This frame joins two spring jaws to a laboratory stand. Datum: bar centre; x along bar, y along rod, z toward user, z = 0 at the rear rim.

- Takes 10 to 13 mm rods from the side, behind the bar at x = 0. A front M6 × 25 screw presses with 830 N.
- Soft sleeves, bore 6.3 × 15 mm, sit at (±81, ±55), z = 6.3.
- Pivot sleeves, 9 mm bore: (±63, 0), z = −13.15 to 6.35, clamped from behind by M4 × 10 screws and washers.
- Lever hubs: radius 13.3 mm, up to z = 6.2. Arms: z = 0 to 3, rising to 3.5 near the hubs. When shut, their inner edges run from the pivot axes at 38° to the bar, and they are 8.5 mm wide at the end walls. They swing 37° inward.
- Shut stops: lever pads, radius 6.6 mm, at (±93.8, ±49.2).
- Open stops: tails, radius 3 mm, at (±47.1, ±4.8), above and below z = −2, 70 N each.
- Splashes; 20,000 yearly.

Posts, pivots, stops and a rod hook all have to hold position on one frame. At 20,000 a year I die cast it in aluminium A380, with a hollow back and 2 mm plate walls.

The rod lies in a 90° V on two cheeks spanning about 25 mm. The screw presses between them, so the rod cannot rock. Slides form the side opening, then one shaving stroke makes both seats straight. Even without the web that joins them, the cheeks carry the 830 N screw force at about 45 MPa.

Each pivot sleeve fits over an 8.8 mm stud with 1.2° draft. The stud is 18.5 mm long, 1 mm shorter than the sleeve, so the washer clamps the sleeve.

The end walls stop the pads. They are cut back to z = 4.2 over the arms and deeper over the hubs. One 3 mm radius peg at each end stops both tails, and a brace ties it to the pivot. The 7 mm sleeve posts are cored and carry six ribs that bite into the soft sleeves.

The model, in build123d:

```python
"""Body. Without cut: the casting, before its V is shaved and its threads are tapped."""

from math import radians, sqrt, tan
from build123d import *

DRAFT, CORE_DRAFT, DEEP_DRAFT, EDGE_R, ROOT_R = 2, 3, 1.5, 0.6, 0.5
UPRIGHT = (Align.CENTER, Align.CENTER, Align.MIN)
POST = Vector(81, 55)
BAR_HALF, CORNER_R, SWEEP_X, SWEEP_R = 16.7, 7, 51.5, 33
ARM_LEAN, END_LEAN = 15, 10
RIDGE_Z, ROOF_SLOPE, RELIEF_Z = 10.3, 5.4, 4.2
SEAT_Z, SEAT_H, BOSS_D, BOSS_Z = 6.3, 2.3, 13, 12
WALL = 2
POST_D, POST_TOP, POST_CORE_D, POST_CORE_Z = 7, 21, 4, 11
KNURLS, KNURL_R, KNURL_H, KNURL_L = 6, 0.9, 0.3, 11
RIB_TOP = RIDGE_Z - WALL + 0.3
END_TOP = POST + Vector(CORNER_R, 0).rotate(Axis.Z, -END_LEAN)
END_X = END_TOP.X - END_TOP.Y * tan(radians(END_LEAN))
HOOK_LIP, HOOK_HALF, HOOK_DEPTH, HOOK_DRAFT, TOE_R = 7.5, 12.7, 29.5, 1, 5
VEE_Z = -21.7
VEE_R = 4.5
VEE_STOCK = 0.6
VEE_RUN_OUT = 0.2
LIP_Z = -16
HOOK_BACK, HEEL_R, THROAT_X, THROAT_R, CHANNEL_Z = -19.5, 12, -7.2, 7, -1
WINDOW_HALF, WEB_X, HOOK_WEB, NUT_D, TIE_W = 6.2, -10.5, 4, 11.5, 8
FEED_X = HOOK_BACK + HOOK_WEB / 2
PIVOT_X, SWING = 63, 37
END_PLAY = 0.15
STUD_D, STUD_L, STUD_DRAFT, SHOULDER_D = 8.8, 18.5, 1.2, 16
PIVOT_THREAD = 4
PIVOT_PITCH = 0.7
PIVOT_TAP_L = 11
PIVOT_DRILL_L = 13
ARM_ANGLE = 38
ARM_W = 8.5
NOTCH_L = 35
HUB_R = 13.3
HUB_H = 6.2
HUB_PLAY = 0.6
COIL_R = 9.75
LEG_ANGLE = 72
TAIL_L, TAIL_R, PEG_R, PEG_Z, BRACE_W, BRACE_Z = 13.5, 3, 3, -5, 14, 7
TAIL_OPEN = Vector(COIL_R, -TAIL_L).rotate(Axis.Z, -LEG_ANGLE - SWING)
PEG_X = PIVOT_X + TAIL_OPEN.X - sqrt((TAIL_R + PEG_R) ** 2 - TAIL_OPEN.Y**2)
SHOULDER_Z = HUB_H + END_PLAY
STUD_Z = SHOULDER_Z - STUD_L
FOOT_R = 6.8
SCREW_D = 6


def drafted(depth, angle=DRAFT):
    """How far a wall leans over its depth."""
    return depth * tan(radians(angle))


def along_arm(length, across=0):
    return Vector(length, across).rotate(Axis.Z, ARM_ANGLE)


def rounded_polygon(*corners):
    """A polygon from (point, radius) pairs."""
    with BuildSketch() as polygon:
        Polygon(*(point for point, _ in corners), align=None)
        for point, r in corners:
            if r:
                fillet(polygon.vertices().sort_by_distance(point)[0], r)
    return polygon.sketch


def post(d, height):
    with BuildPart() as part:
        Cone(d / 2, d / 2 - drafted(height, DEEP_DRAFT), height, align=UPRIGHT)
        fillet(part.edges().sort_by(Axis.Z)[-1], 2)
    return part.part


def knurl():
    with BuildPart() as ribs, PolarLocations(POST_D / 2 + KNURL_H - KNURL_R, KNURLS):  # they bite into the sleeve
        Cone(KNURL_R, KNURL_R - drafted(KNURL_L, DEEP_DRAFT), KNURL_L, align=UPRIGHT)
    return ribs.part


def post_core():
    with BuildPart() as core:
        Cone(POST_CORE_D / 2, POST_CORE_D / 2 - drafted(POST_CORE_Z, CORE_DRAFT), POST_CORE_Z, align=UPRIGHT)
        fillet(core.edges().sort_by(Axis.Z)[-1], 1)
    return core.part


def body_outline(inset):
    inward = Vector(-1, 0).rotate(Axis.Z, -ARM_LEAN)
    arm_top = POST + inward * CORNER_R
    with BuildSketch() as outline:
        with BuildLine():
            Polyline((SWEEP_X, BAR_HALF), (0, BAR_HALF), (0, 0), (END_X, 0), END_TOP)
            ThreePointArc(END_TOP, POST + (0, CORNER_R), arm_top)
            TangentArc(arm_top, (SWEEP_X, BAR_HALF), tangent=inward.rotate(Axis.Z, 90))
        make_face()
        fillet(outline.vertices().sort_by_distance((SWEEP_X, BAR_HALF))[0], SWEEP_R)
        mirror(about=Plane.XZ)
        mirror(about=Plane.YZ)
        fillet(outline.vertices().filter_by_position(Axis.Y, -1, 1), 8)
        if inset:
            offset(amount=-inset)
    return outline.face()


def plate(inset=0):
    """The outline raised to two slopes that meet in a ridge along the bar; with inset, the room inside it."""
    ridge_z, span = RIDGE_Z - inset, POST.Y + 2 * CORNER_R
    eaves_z = ridge_z - drafted(span, ROOF_SLOPE)
    with BuildPart() as part:
        extrude(body_outline(inset), ridge_z + 1, dir=(0, 0, 1))
        draft(part.faces().filter_by(Plane.XY, reverse=True), Plane.XY, DRAFT)
        with BuildSketch(Plane.YZ) as gable:
            Polygon((-span, -1), (span, -1), (span, eaves_z), (0, ridge_z), (-span, eaves_z), align=None)
            fillet(gable.vertices().sort_by(Axis.Y)[-1], 3)
        extrude(amount=2 * POST.X, both=True, mode=Mode.INTERSECT)
        fillet([edge for edge in part.edges() if edge.bounding_box().min.Z > 1], 0.8 if inset else EDGE_R)
    return part.part


def lever_reliefs():
    """The end walls are cut back, so that the arms swing under them and the hubs turn behind them."""
    near, far = (along_arm(length, ARM_W + 0.7) + (PIVOT_X, 0) for length in (10, NOTCH_L))
    with BuildPart() as reliefs:
        with BuildSketch():
            Polygon((near.X, -near.Y), (far.X, -far.Y), far, near, align=None)
            mirror(about=Plane.YZ)
        extrude(amount=RELIEF_Z, taper=CORE_DRAFT)
        with BuildSketch(), GridLocations(2 * PIVOT_X, 0, 2, 1):
            Circle(HUB_R + HUB_PLAY)
        extrude(amount=HUB_H + HUB_PLAY, taper=DRAFT)
    return reliefs.part


def rod_channel():
    """The V through one cheek as it is cast, open to the side."""
    start, mouth_x, apex_z = Plane.XZ.offset(WINDOW_HALF - 0.5), HOOK_LIP + 2.5, VEE_Z + VEE_STOCK
    with BuildPart() as channel:
        with BuildSketch(start):
            add(rounded_polygon(((THROAT_X, CHANNEL_Z), VEE_R), ((THROAT_X, apex_z - THROAT_X), THROAT_R), ((0, apex_z), VEE_R),
                                ((LIP_Z - apex_z, LIP_Z), 2), ((mouth_x, LIP_Z), 2), ((mouth_x, CHANNEL_Z), 2)))
        extrude(amount=HOOK_HALF, dir=start.z_dir)
        draft(channel.faces().filter_by(start, reverse=True), start, -DRAFT)
    return channel.part


def rod_seat():
    """The section to which both cheeks are shaved in one stroke, so that the rod lies along the whole of each flank."""
    throat_x, top_z = THROAT_X + VEE_RUN_OUT, CHANNEL_Z - VEE_R
    return rounded_polygon(((throat_x, top_z), 0), ((throat_x, VEE_Z - throat_x), THROAT_R), ((0, VEE_Z), VEE_R),
                           ((HOOK_LIP, VEE_Z + HOOK_LIP), 0), ((HOOK_LIP, top_z), 0))


def window_plan():
    with BuildSketch() as plan, Locations((WEB_X + HOOK_WEB / 2, 0)):  # the room between the cheeks
        RectangleRounded(HOOK_LIP - HOOK_BACK, 2 * WINDOW_HALF, 1.5, align=(Align.MIN, Align.CENTER))
    return plan.sketch


def hook_window():
    with BuildPart() as window:
        extrude(window_plan(), -HOOK_DEPTH - 1)
        draft(window.faces().filter_by(Plane.XY, reverse=True), Plane.XY, DEEP_DRAFT)
    return window.part


def hook():
    """Two V cheeks on a web; the screw presses between them, so the rod cannot rock."""
    with BuildPart() as part:
        with BuildSketch(Plane.XZ):
            add(rounded_polygon(((HOOK_BACK, 0), 0), ((HOOK_BACK + drafted(HOOK_DEPTH, HOOK_DRAFT), -HOOK_DEPTH), HEEL_R),
                                ((HOOK_LIP - 2, -HOOK_DEPTH), TOE_R), ((HOOK_LIP - 0.5, LIP_Z), 0), ((HOOK_LIP, 0), 0)))
        extrude(amount=BAR_HALF, both=True)
        with BuildSketch(Plane.YZ):
            Trapezoid(2 * HOOK_HALF, HOOK_DEPTH + 1, 90 - HOOK_DRAFT, rotation=180, align=(Align.CENTER, Align.MIN))
        extrude(amount=HOOK_DEPTH, both=True, mode=Mode.INTERSECT)
        add(window := hook_window(), mode=Mode.SUBTRACT)
        mirror(window, Plane.YZ.offset(WEB_X), mode=Mode.SUBTRACT)
        add(channel := rod_channel(), mode=Mode.SUBTRACT)
        mirror(channel, Plane.XZ, mode=Mode.SUBTRACT)
    return part.part


def hook_roots():
    with BuildPart() as roots:  # ribs from the hook to the plate, with the threaded boss tied between them
        with BuildSketch() as plan:
            with Locations((HOOK_BACK, 0)):
                Rectangle(HOOK_LIP - HOOK_BACK, 2 * HOOK_HALF, align=(Align.MIN, Align.CENTER))
            with Locations((FEED_X, 0)):  # out to the rim, where the metal enters
                Rectangle(HOOK_WEB, 2 * BAR_HALF - WALL)
            add(window := window_plan(), mode=Mode.SUBTRACT)
            mirror(window, Plane.YZ.offset(WEB_X), mode=Mode.SUBTRACT)
            Rectangle(TIE_W, 2 * HOOK_HALF)
            Circle(NUT_D / 2)
            fillet(plan.vertices().filter_by_position(Axis.X, -TIE_W / 2 - 0.1, TIE_W / 2 + 0.1), 0.9)
        extrude(amount=RIB_TOP)
        draft(roots.faces().filter_by(Plane.XY, reverse=True), Plane.XY, -DRAFT)
    return roots.part


cut = True

corners = [(x * POST.X, y * POST.Y) for x in (-1, 1) for y in (-1, 1)]
with BuildPart() as body:
    add(plate())
    with BuildSketch(Plane.XY.offset(SEAT_Z - SEAT_H)), Locations(corners):  # level seats for the sleeves
        Circle(FOOT_R)
    extrude(amount=SEAT_H, taper=DRAFT)
    with Locations((0, 0, SEAT_Z)), Locations(corners):
        add([post(POST_D, POST_TOP - SEAT_Z), knurl()])
    with BuildSketch(Plane.XY.offset(RIB_TOP)):
        Circle(BOSS_D / 2)
    extrude(amount=BOSS_Z - RIB_TOP, taper=DRAFT)
    fillet(body.edges(Select.LAST).sort_by(Axis.Z)[-1], EDGE_R)
    add(plate(WALL), mode=Mode.SUBTRACT)  # hollow back
    with Locations(corners):
        add(post_core(), mode=Mode.SUBTRACT)
    add(lever_reliefs(), mode=Mode.SUBTRACT)
    add(hook_roots())
    fillet([edge for edge in body.edges(Select.LAST) if edge.bounding_box().min.Z > 1 and edge.is_interior], ROOT_R)
    add(hook())
    for x, r, z in ((PEG_X, PEG_R + drafted(PEG_Z), PEG_Z), (PIVOT_X, SHOULDER_D / 2, SHOULDER_Z)):
        with BuildSketch(Plane.XY.offset(z)), GridLocations(2 * x, 0, 2, 1):
            Circle(r)
        extrude(amount=RIB_TOP - z, taper=-DRAFT)
    with BuildSketch(Plane.XY.offset(BRACE_Z)), GridLocations(PIVOT_X + PEG_X, 0, 2, 1):  # ties peg to pivot
        SlotCenterToCenter(PIVOT_X - PEG_X, BRACE_W)
    extrude(amount=RIB_TOP - BRACE_Z, taper=-20)
    with BuildSketch(Plane.XY.offset(SHOULDER_Z)), GridLocations(2 * PIVOT_X, 0, 2, 1):
        Circle(STUD_D / 2)
    extrude(amount=-STUD_L, taper=STUD_DRAFT)
    if cut:
        extrude(Plane.XZ * rod_seat(), BAR_HALF, both=True, mode=Mode.SUBTRACT)
        with Locations((0, 0, BOSS_Z)):
            Hole(SCREW_D / 2)
        with Locations(Plane((0, 0, STUD_Z), (1, 0, 0), (0, 0, -1))), GridLocations(2 * PIVOT_X, 0, 2, 1):
            CounterBoreHole((PIVOT_THREAD - PIVOT_PITCH) / 2, PIVOT_THREAD / 2, PIVOT_TAP_L, PIVOT_DRILL_L)

result = body.part
```
